- Fixes a split hook to a prosthetic wrist, and lets the hook be set to the right angle about its axis.
- Wrist: 1/2-20 UNF thread, 9.5 mm deep, the common thread for hand tools. A jam nut 3.2 thick locks against the wrist's face.
- Hook: cast aluminium finger with a rounded base, 16 × 18 mm, and an M8 thread 9.2 deep. This joint is never undone.
- The hook must line up with its cord, so the stud may stop up to half a turn either way.
- Bending at the hook's base: up to 3.5 N m, from 1 kg on the hook and the pull of the cord.
- Sweat and washing-up water. 10 a year.

Stainless 303 resists sweat and cuts clean threads, so the stud is turned from bar and threaded from both ends.

The 1/2-20 end reaches 8.3 mm into the wrist. Half a turn is 0.64 mm, so between 7.7 and 8.9 mm stay engaged, within the 9.5 available. Another 4 mm of the same thread stands between wrist and hook; it takes the 3.2 mm nut and leaves 0.8 for the half turn.

On the hook's side the full 12.7 mm diameter ends in a shoulder, which is drawn tight against the finger's base and set with permanent thread lock. A 6 mm neck, 2 long, lets the M8 thread run out so that the shoulder seats flat. This neck is the weakest section: 3,500 N mm / 21.2 mm³ = 165 MPa even if the shoulder gave no help, about 70% of what 303 bears before it yields.

The part in CadQuery (millimetres):

```python
"""Hook stud."""

import cadquery as cq

BREAK = 0.3  # edge break and lead-in
HOOK_THREAD = 12.7
HOOK_THREAD_L = 8.3
STUD_SHOULDER = 4
STUD_SHANK = 8
STUD_SHANK_L = 8

# threaded end and shoulder
stud = (
    cq.Workplane("XY", origin=(0, 0, -HOOK_THREAD_L))
    .circle(HOOK_THREAD / 2)
    .extrude(HOOK_THREAD_L + STUD_SHOULDER)
    .faces("<Z").edges().chamfer(0.9)
    .faces(">Z").edges().chamfer(BREAK)
)

# neck and shank
stud = (
    stud.faces(">Z").workplane()
    .circle((STUD_SHANK - 2) / 2)
    .extrude(2)
    .faces(">Z").workplane()
    .circle(STUD_SHANK / 2)
    .extrude(STUD_SHANK_L - 2)
    .faces(">Z").edges().chamfer(0.9)
)

result = stud
```
